- Lifts one corner of a 137 g toy quadcopter, turning anticlockwise seen from above. Two a craft: 100,000 a year.
- Hover: 0.34 N at 7,600 rpm on 3.5 mN m. Full throttle: about 0.55 N, with 5.9 mN m at most.
- Datum: the top end of the rotor shaft. Below it the shaft is a 3 mm hexagon for 5.2 mm, ending on a collar. It is tapped M1.6, 4 mm deep, for a 5 mm screw with a 3.2 mm head.
- A guard ring surrounds it, 99.8 mm across inside.
- Motor and clips reach to 3.6 mm below the datum, within 17 mm of the axis.
- It will strike curtains and furniture, and the owner replaces it with a screwdriver.
- A clockwise twin exists, marked with one pip a blade. The two must be told apart by eye and touch.

Blades that strike things should bend and come back, so this is polypropylene, moulded in a plain two-plate tool.

Three blades reach 46 mm, and 46.4 mm at the tips' corners, which leaves 3.5 mm to the ring. The air passes down at √(0.34 / (2 x 1.2 x 0.00665)) = 4.6 m/s. At 33 mm radius the blade moves at 26 m/s, so the air meets it at 10°; a pitch of 18° leaves 8° of attack. Nearer the hub the blade is slower, so the pitch rises to 28°, and it falls to 14° at the tip. The chord is widest, 17.5 mm, at 20 mm radius. The trailing edges still pass almost 2 mm over the motor's clips.

The hub takes 5 mm of the hexagon in a socket with 0.1 mm of play a side at its mouth. Above it, a 1.8 mm web lies under the screw's head and leaves 3.2 mm of thread engaged. Two pips on each blade mark the hand.

The model, in CadQuery:

```python
"""Propeller CCW. z points up along the shaft, whose top end, the datum, lies at z = 49."""

import math
from itertools import accumulate
import cadquery as cq

DRAFT = 1
BORE_DRAFT = 0.6
BIG_POCKET = 3.6
PIP_D = 0.7
PIP_H = 0.3
BLADE_PIPS_FROM = 13
PIPS = 2
HEX_AF = 3
SHAFT_TOP = 49
PROP_SCREW_D = 1.6
HUB_D, HUB_BOTTOM, HUB_WAIST, HUB_TOP, HUB_SEAT = 6.4, 44, 52, 54.8, 50.8
BLADES, BLADE_TOP, BLADE_EDGE, CAMBER = 3, 54, 0.7, 0.05
BLADE_ROWS = [(2, 4.4, 28, 2, 1.4), (6, 8, 26, 3, 1.2), (13, 17, 22, 5, 0.9), (20, 17.5, 21, 5.5, 0.8), (33, 14.5, 18, 5.5, 0.75), (46, 11, 14, 5, 0.75)]


def slope(angle):
    return math.tan(math.radians(angle))


def eased(rows, step, span):
    """Rows at even steps, on curves that pass through the given ones without overshooting; span gives the distance between two."""
    gaps = [span(a, b) for a, b in zip(rows, rows[1:])]
    rates = [[(v - u) / h for u, v in zip(a, b)] for a, b, h in zip(rows, rows[1:], gaps)]
    turns = [rates[0], *([2 * p * q / (p + q) if p * q > 0 else 0 for p, q in zip(a, b)] for a, b in zip(rates, rates[1:])), rates[-1]]
    marks, count, out = [0, *accumulate(gaps)], round(sum(gaps) / step), []
    for i in range(count + 1):
        s = marks[-1] * i / count
        k = min(sum(m <= s for m in marks) - 1, len(gaps) - 1)
        t, h = (s - marks[k]) / gaps[k], gaps[k]
        out.append([(1 + 2 * t) * (1 - t) ** 2 * a + t * (1 - t) ** 2 * h * p + t * t * (3 - 2 * t) * b + t * t * (t - 1) * h * q
                    for a, b, p, q in zip(rows[k], rows[k + 1], turns[k], turns[k + 1])])
    return out


def pip(at, normal):
    """A low cone on a sloping face."""
    sunk = 0.15
    high = PIP_H + sunk
    normal = normal.normalized()
    return cq.Solid.makeCone(PIP_D / 2 + high * slope(46), PIP_D / 2, high, at - normal * sunk, normal)


def blade_lines():
    """Leading edge, middle of the camber line and trailing edge of each section, with its thickness."""
    for r, chord, pitch, ahead, thick in eased(BLADE_ROWS, 2.5, lambda a, b: b[0] - a[0]):
        nose = cq.Vector(r, ahead, BLADE_TOP)
        tail = nose - cq.Vector(0, math.cos(math.radians(pitch)), math.sin(math.radians(pitch))) * chord
        yield nose, (nose + tail) * 0.5 + cq.Vector(0, 0, CAMBER * chord), tail, thick


def blade():
    """Its leading edge is half round"""
    sections = []
    for nose, middle, tail, thick in blade_lines():
        edge, belly, front = cq.Vector(0, 0, BLADE_EDGE / 2), cq.Vector(0, 0, thick / 2), nose - cq.Vector(0, BLADE_EDGE / 2, 0)
        sections.append(cq.Wire.assembleEdges([
            cq.Edge.makeThreePointArc(front + edge, middle + belly, tail + edge),
            cq.Edge.makeLine(tail + edge, tail - edge),
            cq.Edge.makeThreePointArc(tail - edge, middle - belly, front - edge),
            cq.Edge.makeThreePointArc(front - edge, nose, front + edge),
        ]))
    return cq.Workplane(obj=cq.Solid.makeLoft(sections))


def blade_pips(count):
    sections = [section for section in blade_lines() if section[0].x > BLADE_PIPS_FROM]
    return [pip(middle + cq.Vector(0, 0, thick / 2), cq.Vector(1, 0, 0).cross(nose - tail)) for nose, middle, tail, thick in sections[:count]]


propeller = (
    cq.Workplane("XZ")
    .polyline([
        (0, HUB_BOTTOM),
        (HUB_D / 2 - (HUB_WAIST - HUB_BOTTOM) * slope(DRAFT), HUB_BOTTOM),
        (HUB_D / 2, HUB_WAIST),
        (HUB_D / 2 - (HUB_TOP - HUB_WAIST) * slope(DRAFT), HUB_TOP),
        (0, HUB_TOP),
    ])
    .close()
    .revolve(360, (0, 0), (0, 1))
)

pipped_blade = blade()
for cone in blade_pips(PIPS):
    pipped_blade = pipped_blade.union(cq.Workplane(obj=cone))
for i in range(BLADES):
    propeller = propeller.union(pipped_blade.rotate((0, 0, 0), (0, 0, 1), i * 360 / BLADES))

# hexagon socket below, screw pocket above
socket = (
    cq.Workplane("XY", origin=(0, 0, HUB_BOTTOM))
    .polygon(6, (HEX_AF + 0.2) / math.cos(math.radians(30)))
    .extrude(SHAFT_TOP - HUB_BOTTOM, taper=BORE_DRAFT)
)
screw_r = PROP_SCREW_D / 2 + 0.1
pocket = (
    cq.Workplane("XZ")
    .polyline([
        (0, SHAFT_TOP),
        (screw_r, SHAFT_TOP),
        (screw_r, HUB_SEAT),
        (BIG_POCKET / 2, HUB_SEAT),
        (BIG_POCKET / 2 + (HUB_TOP + 1 - HUB_SEAT) * slope(DRAFT), HUB_TOP + 1),
        (0, HUB_TOP + 1),
    ])
    .close()
    .revolve(360, (0, 0), (0, 1))
)

result = propeller.cut(socket).cut(pocket)
```
